- One of two pins on which a centrifuge's lid turns. It also clamps the joint, so that friction holds the lid where it is left.
- The pin goes in from outside. Depths are from the outer face of the lid's plastic cheek.
- 0 to 4.1 mm: the cheek, with an 8 mm round hole. It turns 104° with the lid.
- 4.1 to 7.1 mm: a fixed steel ear, 14 mm across, with a hexagonal hole 6.5 mm across flats.
- Then five disc springs, bore 6.2 mm, 5 mm high free and 3.9 mm when set.
- Last, an M6 lock nut, at most 8 mm high.
- Load: 600 N along the pin. The turning cheek drags on its outer end with about 0.8 N m, and the nut must not work loose.
- Wiped with 70% ethanol.
- 4,000 a year.

Each time the lid moves, the cheek tries to turn the pin with 0.8 N m. A plain round pin would turn with it and work at the nut. So a hexagon, 6.4 mm across flats, sits in the ear's 6.5 mm hole and keeps pin and nut still.

The 7.9 mm journal is 3.4 mm long and ends 0.7 mm before the ear. If it were as long as the cheek is thick, it would meet the ear and take the clamping force itself. The hexagon ends 0.7 mm inside the ear's far face, so the first spring rests on the ear.

The M6 shank fits the springs' 6.2 mm bore and carries 600 / 20.1 = 30 MPa. At 20 mm long, it fills even an 8 mm nut once the springs are pressed: 4.1 + 3 + 3.9 + 8 = 19 mm.

The pin is turned from 303, which cuts freely and stands the ethanol, and the hexagon is milled.

The model, in build123d:

```python
"""Pivot pin. Its hexagon stands in the ear, so the cheek rubs between ear and head, and the nut stays still."""

from build123d import *

PIVOT_HEAD = (14, 2.5)
JOURNAL = (7.9, 3.4)
PIVOT_HEX = (6.4, 6.4)
PIVOT_L = 20


def turned(*points, round_at=(), radius=1):
    """A solid of revolution about z, from its (r, z) outline."""
    with BuildPart() as p:
        with BuildSketch(Plane.XZ) as s:
            Polygon(*points)
            if round_at:
                fillet([s.vertices().sort_by_distance(points[k])[0] for k in round_at], radius)
        revolve()
    return p.part


def level(z):
    return Plane.XY.offset(z)


(head, high), (journal, bears), (across, keyed) = PIVOT_HEAD, JOURNAL, PIVOT_HEX
with BuildPart() as p:
    add(turned((0, -PIVOT_L), (2.4, -PIVOT_L), (3, 0.6 - PIVOT_L), (3, -bears), (journal / 2, -bears), (journal / 2, 0), (head / 2, 0), (head / 2, high - 0.8), (head / 2 - 0.8, high), (0, high)))
    with BuildSketch(level(-keyed)):
        RegularPolygon(across / 2, 6, major_radius=False)
    extrude(amount=keyed - bears)

result = p.part
```
